Guard for the beam ends of a robot gripper. Four sawn ends of aluminium bar, each 50 mm wide and 40 mm high, swing past stacked bags at speed, and people reach in there during service. A raw end would slit a bag or cut a hand. Cover each end with something blunt that is wider than the bar and also shields the bearing block underneath, as far down as there is room. With the beam's top face as datum, the fork's lever swings up to 78 mm below it when the gripper opens. Keep it light, and easy to change after a hard knock. The air is damp and carries fertilizer dust. 1,200 a year.

The guard is a flat plate on the end of the bar, laser-cut from 8 mm 6061-T6 so that it adds little weight.

It is 90 mm wide and stands 20 mm past the bar on each side, so a bag meets the plate and not the bar's edge. Its top is level with the beam. It is 70 mm high, hangs 30 mm below the bar in front of the block, and stays 8 mm above the lever at its highest.

Corners are rounded to 6 mm. Tumbling then breaks every edge, which matters more here than the outline. Two 6.6 mm holes, 28 mm apart at the bar's mid-height, take M6 screws into the end of the bar, so a bent plate is changed with one key.

It is anodised against the damp.

The model, in FreeCAD:

```python
"""End plate. The origin is the middle of the bar's end, on which the plate's back lies; Y points up, so the beam's top face is at y = 20."""

import FreeCAD as App
import Part
from FreeCAD import Vector

CLEAR = {3: 3.4, 4: 4.5, 5: 5.5, 6: 6.6, 8: 9, 10: 11, 12: 13.5, 16: 17.5, 20: 22}
CROSS_H = 40
END_PLATE = (90, 70, 8)

END_SCREW = 14

width, height, thickness = END_PLATE

blank = Part.makeBox(width, height, thickness, Vector(-width / 2, CROSS_H / 2 - height, 0))
corners = [e for e in blank.Edges if e.BoundBox.ZLength > thickness / 2]
blank = blank.makeFillet(6, corners)

holes = [Part.makeCylinder(CLEAR[6] / 2, thickness + 2, Vector(x, 0, -1)) for x in (END_SCREW, -END_SCREW)]

result = blank.cut(holes)
Part.show(result)
```
